A chip-placing head holds chips by suction at the end of a long hollow stem that passes through a hot-air heater. At the top, a collet for 8 mm round stem grips it over 10 mm. The lower end lies 345 below the collet's mouth and carries a small steel tip, which is made to suit the stem's bore. On the way the stem slides and turns in a floating graphite seal of 8.1 bore and passes a 10 mm hole in a ceramic core at up to 500 °C. It lifts 50 g and presses a chip down with less than 2 N. Sideways it should be stiff, but it hangs on a floating arm that must sense a newton or less, so weight counts too. Build rate: 120 a year.

Collet and seal fix the outside at 8 mm and the positions fix the length at 355; material and wall are mine. It is 304 stainless tube, which stands the heat and takes a welded tip, so that joint needs no glue in the hot gas. It is only sawn square and deburred inside and out, as a burr would score the graphite and keep the tip out.

The wall is 0.5 mm. That keeps the tube at 11.8 mm² x 355 x 0.0079 = 33 g, on an arm that has to feel a newton or less, and leads little heat up to the collet.

The price is stiffness. With 83 mm⁴ and 345 mm free, the lower end gives way at 3 x 193 000 x 83/345³ = 1.2 N/mm. A 1 mm wall would raise that by about 65 %, for nearly twice the metal. The seal floats and cannot guide the tube, so sideways drag on the chip shows directly as error; this has to be tested on fine-pitch parts.

CAD program (build123d, mm):

```python
"""Pickup tube. Its origin is the middle of its lower end, z pointing up; the collet's mouth lies at z = 345."""

from collections import namedtuple
from build123d import *

class Room(namedtuple("Room", "x y z")):
    """What a piece takes up in the machine, from and to on each axis. The piece's origin is the middle of its underside."""

    @property
    def origin(self):
        return (mid(self.x), mid(self.y), self.z[0])

    @property
    def place(self):
        return Pos(self.origin)


def mid(span):
    return (span[0] + span[1]) / 2


def size(span):
    return span[1] - span[0]


def around(middle, width):
    return (middle - width / 2, middle + width / 2)


Guide = namedtuple("Guide", "width height pitch m head sink top gap block_width block_length steel along across deep")
MINI_15 = Guide(15, 10, 40, 3, 6, 4.5, 16, 4, 32, 42.1, 26.7, 20, 25, 4)
SKIN = 2
COVER = Room(around(0, 356), (-200, -2), (1075, 1530))
BACKPLATE = Room(around(0, size(COVER.x) - 2 * SKIN), (-17, COVER.y[1]), (1090, COVER.z[1] - SKIN))
BACK_Y = BACKPLATE.y[0]
PICKUP_RAIL_X = -70
FLOAT_PLATE = Room(around(PICKUP_RAIL_X, 38), (BACK_Y - MINI_15.top - 10, BACK_Y - MINI_15.top), (1400, 1440))
PICKUP_ARM = Room((-118, 15), (-175, FLOAT_PLATE.y[1]), (FLOAT_PLATE.z[1], FLOAT_PLATE.z[1] + 16))
PULLEY_L, PRELOAD_T = 17, 1  # a wave spring under each pulley preloads its two bearings
PULLEY_Z = PICKUP_ARM.z[1] + PRELOAD_T
SPINDLE_Z = (PICKUP_ARM.z[0] - 4, PULLEY_Z + PULLEY_L + 1)
PICKUP_TUBE = (8, 7, (1080, SPINDLE_Z[0] - 1))  # outside, bore, from and to; about 1.2 N/mm sideways at the lower end
ADD, CUT = Mode.ADD, Mode.SUBTRACT


def revolved(profile):
    """A solid of revolution about z from corners (diameter, z)."""
    return Solid.revolve(Face(Wire.make_polygon([(d / 2, 0, z) for d, z in profile])), 360, Axis.Z)


def turned(profile, seats=None, mode=ADD):
    shape = revolved(profile)
    add([shape.moved(s) for s in seats or [Pos()]], mode=mode)


def rod(d, span, seats=None, mode=ADD, edge=0):
    side = [(d - 2 * edge, span[0]), (d, span[0] + edge), (d, span[1] - edge), (d - 2 * edge, span[1])] if edge else [(d, span[0]), (d, span[1])]
    turned([(0, span[0]), *side, (0, span[1])], seats, mode)


with BuildPart() as piece:
    rod(PICKUP_TUBE[0], (0, size(PICKUP_TUBE[2])))
    rod(PICKUP_TUBE[1], (0, size(PICKUP_TUBE[2])), mode=CUT)

result = piece.part
```
